- One of a pair of arms that carry a toy robot's front roller; also a general building piece. 40,000 a year.
- Datum: the root axle's axis, x along the arm, y the arm's height, z along the axle from the arm's middle; mm.
- Root axle: cross section, 4.8 over 1.8 ribs. It must turn with the arm.
- Roller axle: the same section, parallel, at x 96. It must turn freely.
- Bricks plug into either side on a 16 mm pitch between the two axles: studs 8.2 across, 3.5 high.
- Room along the axle: 16.3 between torso and end pulley. The torso's shoulder is 8 above the root axle when the arm is level.
- The torso has stop lugs 2.4 wide and 5.7 high, 9.3 each side of the axle, reaching 2.2 past the arm's inner face. The arm swings from level to 25.6 degrees below.
- Load: a child lifts the loaded robot by the roller, 2.6 N on each arm at x 96.

The stop lugs need an open pocket near the root, and bricks need sockets on both faces. Both point to an H-section: a 1.4 mm web in the middle, edge walls of about 1.2 mm, and seven round tubes on the 16 mm pitch. It is 111.8 mm long and 15.8 mm square, so it clears the shoulder when level.

Lifting by the roller gives 2.6 x 96 = 250 N mm at the root. With a section modulus of about 290 mm³ that is under 1 MPa, so thin walls are enough and mould filling sets them.

I use ABS, injection moulded and drawn along the holes, which leaves both faces open without slides. Each tube is 10.3 mm outside, with a mouth 4.2 mm deep on both sides that grips a stud by 0.04 mm. Between the mouths the root has a cross-shaped hole that keys the axle. The other six are round and 5.1 mm at their narrowest, so the roller's axle turns freely.

The part in build123d (millimetres):

```python
"""Beam. Lies along x from the root, which is keyed on its axle, to the drum's bearing."""

import math
from build123d import *

PITCH = 16
GAP = 0.1  # a side, between neighbours
WALL = 1.2
RIB = 1.1
DRAFT = 0.6
STUD_D = 8.2
GRIP = 0.04
AXLE_D = 4.8
AXLE_RIB = 1.8
AXLE_CORE = 3.6
BORE = 5.1
THICK = PITCH - 2 * GAP  # beams, gear hubs and pulleys
ARM_HOLES = 7
ARM_L = (ARM_HOLES - 1) * PITCH
BEAM_TUBE, BEAM_MOUTH, WEB = 10.3, 4.2, 1.4
CUT = Mode.SUBTRACT


def drafted(start, end, mode=Mode.ADD, angle=DRAFT, on=Plane.XY):
    """Extrudes the sketch just drawn from one height to the other, narrowing by the draft."""
    prisms = extrude(amount=abs(end - start), taper=angle, mode=Mode.PRIVATE).solids()
    prisms = [on.location * Pos(0, 0, start) * (p if p.center().Z * (end - start) > 0 else p.mirror(Plane.XY)) for p in prisms]
    if mode != Mode.PRIVATE:
        add(prisms, mode=mode)
    return prisms


def lean(height, angle=DRAFT):
    return abs(height) * math.tan(math.radians(angle))


def discs(places, d):
    with BuildSketch() as sketch:
        with Locations(*places):
            Circle(d / 2)
    add(sketch.faces())


def slabs(places, x, y):
    with BuildSketch() as sketch:
        with Locations(*places):
            Rectangle(x, y)
    add(sketch.faces())


def turned(points, mode=Mode.ADD, places=((0, 0),), rounds=()):
    """Revolves an outline of (radius, height) about z at each place; rounds lists (corner, radius)."""
    with BuildSketch(Plane.XZ) as profile:
        Polygon(*points, align=None)
        for corner, radius in rounds:
            fillet(profile.vertices().sort_by_distance((*points[corner], 0))[0], radius)
    ring = revolve(profile.sketch, Axis.Z, mode=Mode.PRIVATE)
    if mode != Mode.PRIVATE:
        add([Pos(*place) * ring.solid() for place in places], mode=mode)
    return ring


def outline(nx, ny, inset=0):
    """Plan of a brick of nx by ny studs: every corner is concentric with its stud."""
    with BuildSketch() as plan:
        x, y, r = (n * PITCH - 2 * (GAP + inset) for n in (nx, ny, 1))
        if nx == ny == 1:
            Circle(r / 2)
        elif ny == 1:
            SlotOverall(x, y)
        else:
            RectangleRounded(x, y, r / 2)
    return plan.face()


def cross(start, end, ribs=0, tips=0, angle=DRAFT):
    """The kit's axle section from one height to the other, with its ribs and their tips widened by so much at the start."""
    with BuildPart() as part:
        for size in ((AXLE_D + 1, AXLE_RIB + ribs), (AXLE_RIB + ribs, AXLE_D + 1)):
            slabs([(0, 0)], *size)
            drafted(start, end, angle=angle)
        for d, mode in ((AXLE_CORE + ribs, Mode.ADD), (AXLE_D + tips, Mode.INTERSECT)):
            discs([(0, 0)], d)
            drafted(start, end, mode, angle)
    return part.part


def cross_holes(places, mouth, floor, grip=GRIP):
    """Holes that narrow from the mouth, and at their waist grip an axle by the tips of its ribs."""
    flare = 2 * lean(floor - mouth)
    pin = cross(mouth, floor, 0.1 + flare, flare - grip)
    add([Pos(*place) * pin.solid() for place in places], mode=CUT)


holes = [(k * PITCH, 0) for k in range(ARM_HOLES)]
face = THICK / 2
with BuildPart() as part:
    add(Pos(ARM_L / 2, 0) * outline(ARM_HOLES, 1))
    drafted(0, face, angle=0.8)
    add(Pos(ARM_L / 2, 0) * outline(ARM_HOLES, 1, WALL))
    drafted(face, WEB / 2, CUT, 1)
    slabs(holes, RIB + lean(face), THICK - WALL)
    drafted(0, face - 0.6)
    discs(holes, BEAM_TUBE + 2 * lean(face))
    drafted(0, face)
    mouth, step = (STUD_D - GRIP) / 2, face - BEAM_MOUTH
    turned([(0, step), (mouth - lean(2), step), (mouth + lean(BEAM_MOUTH - 2), face - 0.15), (mouth + 0.15, face), (0, face)], CUT, holes)
    turned([(0, 0), (BORE / 2, 0), (BORE / 2 + lean(step), step), (0, step)], CUT, holes[1:])
    cross_holes(holes[:1], step, 0, GRIP / 2)  # in a stiff boss
    mirror(about=Plane.XY)

result = part.part
```
